A shelf on the front of a boat's mast carries a 7 kg data-link aerial and, hung below, a 1.5 kg horn. It needs support from underneath by a pair of brackets, eight a year. The mast is an aluminium tube, 150 mm wide across its front, raked 9 degrees aft. Take the corner where the shelf's level underside meets the mast's front as datum: the aerial's centre lies 271 ahead, and the horn fills the space from 300 forward. Slamming may multiply the weights by five, in salt air.

A triangular gusset does the job with the least plate. Its upper edge runs 231 mm forward under the shelf and stops 69 mm short of the horn. Its rear edge follows the mast's 9 degree rake and drops 330 mm, so both edges lie flat on their neighbours and can be welded all along.

The load is small. Five times 8.5 kg is 417 N; even at the horn's distance, taken as 340 mm, that is 142 N m. Two 6 mm plates 330 mm deep see 142,000/(2 × 6 × 330²/6) = 0.7 N/mm² at the mast. The depth therefore serves stiffness, so that the aerial does not nod.

Laser-cut 5052-H32 welds to the mast and is painted with it. The plate is flat, so the same blank serves either side.

CAD program (CadQuery, mm):

```python
"""Radome bracket, the port one of the pair, drawn in place on the boat: x runs aft from the bow, z up, and port is -y from the centre line. The corner of shelf and mast lies at x = 5701, z = 5028."""

import math
import cadquery as cq

SIDE_T = 6
MAST_X = 5490
MAST_Z = 3120
MAST_RAKE = 9
LOWER_MAST = (180, 150, 6)
SHELF_T = 12
RADOME_X = 5430
RADOME_Z = 5040


def cos(a): return math.cos(math.radians(a))


def tan(a): return math.tan(math.radians(a))


def along(y):
    """Sketch plane of a wall: x and z, its thickness to port of y."""
    return cq.Workplane("XZ", origin=(0, y, 0))


def mast_front(z):
    return MAST_X + (z - MAST_Z) * tan(MAST_RAKE) - LOWER_MAST[0] / 2 / cos(MAST_RAKE)


top = RADOME_Z - SHELF_T

result = (
    along(-40)
    .polyline([(RADOME_X + 40, top), (mast_front(top - 330), top - 330), (mast_front(top), top)])
    .close()
    .extrude(SIDE_T)
)
```
